This is the main layer of a wooden acrobat who rides the left end of a toy seesaw, facing the middle: her near leg, body and head. From the middle of her platform's top (x toward the pivot, z up), her foot goes into a slot 7 mm long centred at x 2.6, through 3 mm of platform; the slot is 4.9 mm wide and shared with a 2 mm layer behind her, and below the platform the beam's front face is level with her back. A peg 3.1 mm wide and 3 mm high at x 8.5, z 70 joins the rear layer and a separate near arm. She tilts 14 degrees each way, may take 3 N sideways at the shoulder, has 120 mm of height to use, and is needed 3,000 times a year, without glue or metal.

She is seen from the front as a silhouette, so I laser-cut her from 3 mm plywood. The rear layer takes 2 mm of the shared slot, and together the two feet are 0.1 mm tight in it.

She stands 94 mm tall. Smooth curves meet in sharp corners at the chin, nose and hair, so the face reads from a distance.

The foot's tab is 5 mm deep. It passes through the platform and goes 2 mm further, down the front of the beam, which helps to stop her leaning forward, toward the viewer. The other way she relies on the tight slot. The tab is 7.1 mm long in its 7 mm slot.

The ankle is the thin place, about 5 mm wide. With 3 N at the shoulder, 60 mm higher, it sees 180 / (5 × 3² / 6) = 24 MPa if this layer bears it all. The rear layer's leg shares some of that.

The shoulder hole is 3 mm square, so the peg grips and the arm keeps its pose.

The model, in FreeCAD:

```python
"""Girl, drawn flat as she lies on the laser: y here is the brief's z, and z runs through the sheet from her back to her front face."""

import FreeCAD as App
import Part
from FreeCAD import Vector

T = 3
GRIP = 0.1  # a tab is this much longer than its slot, a pressed bore this much smaller than its shaft
LEAD = 0.4  # lead-in on tabs and shaft ends
FIGURE_TAB_X = 2.6
FIGURE_TAB = 7
GIRL = (
    ((-3, 0), (-2.7, 3.5), (-1, 7), (-0.7, 10)),
    ((0.3, 11), (1, 17), (2.2, 22), (4.5, 25.3), (6, 28)),
    ((2.5, 31), (-3, 33.5), (-8, 36), (-11, 40.5), (-10.5, 46), (-7, 51)),
    ((-6.5, 52.7),), ((-3, 55.5),),
    ((-0.5, 60), (2, 65.5), (4, 72), (7, 74.3), (11.5, 75), (14, 76.5), (14.3, 78.7)),
    ((12, 81.5), (11.5, 84.5), (12.5, 87.5)),
    ((11.2, 89), (12.5, 91.3), (16, 92.5)),
    ((18, 94), (19.5, 93.5), (19.7, 91.7)),
    ((22.5, 92), (25.5, 91), (28, 88.5)),
    ((26.7, 87.7),), ((27, 84.5), (28.4, 82.2)), ((28, 81.4), (26.7, 80.8)), ((26.9, 79.9), (26.2, 79.2)),
    ((26.1, 77.5), (24.5, 76), (20.7, 76)),
    ((20, 73.5), (20, 70), (19.5, 64.5), (18, 61), (14.5, 57.5), (9.5, 53)),
    ((9, 51.3), (6.7, 48.5), (5.5, 45)),
    ((9.5, 40), (13.5, 34.5), (14.5, 30.5), (12.7, 26), (9, 18), (5, 9.5)),
    ((4.7, 7), (7, 4), (11, 2.7), (12.7, 0)))
GIRL_SHOULDER = (8.5, 70)
DOWN = 180


def tabs(places, length, way, height=T):
    """Tabs with a lead-in, standing out from those points of an edge."""
    half = (length + GRIP) / 2
    points = [(-half, 0), (half, 0), (half, height - LEAD), (half - LEAD, height), (LEAD - half, height), (-half, height - LEAD), (-half, 0)]
    faces = []
    for x, y in places:
        face = Part.Face(Part.makePolygon([Vector(px, py, 0) for px, py in points]))
        face.Placement = App.Placement(Vector(x, y, 0), App.Rotation(Vector(0, 0, 1), way))
        faces.append(face)
    return faces


def slots(places, width, height):
    return [Part.makePlane(width, height, Vector(x - width / 2, y - height / 2, 0)) for x, y in places]


def silhouette(strokes):
    """Smooth strokes that meet in corners; a straight sole closes an open outline."""
    rim = []
    start = end = Vector(*strokes[0][0], 0)
    for stroke in (strokes[0][1:],) + strokes[1:]:
        points = [end] + [Vector(x, y, 0) for x, y in stroke]
        if len(points) > 2:
            curve = Part.BSplineCurve()
            curve.interpolate(points)
            rim.append(curve.toShape())
        else:
            rim.append(Part.makeLine(*points))
        end = points[-1]
    if end != start:
        rim.append(Part.makeLine(end, start))
    return Part.Face(Part.Wire(rim))


strokes = GIRL
shoulder = GIRL_SHOULDER
tab = T + 2
thickness = T

up = Vector(0, 0, thickness)
cutout = silhouette(strokes).extrude(up)
for face in tabs([(FIGURE_TAB_X, 0)], FIGURE_TAB, DOWN, tab):
    cutout = cutout.fuse(face.extrude(up))
for face in slots([shoulder], T, T):
    cutout = cutout.cut(face.extrude(up))

result = cutout.removeSplitter()
Part.show(result)
```
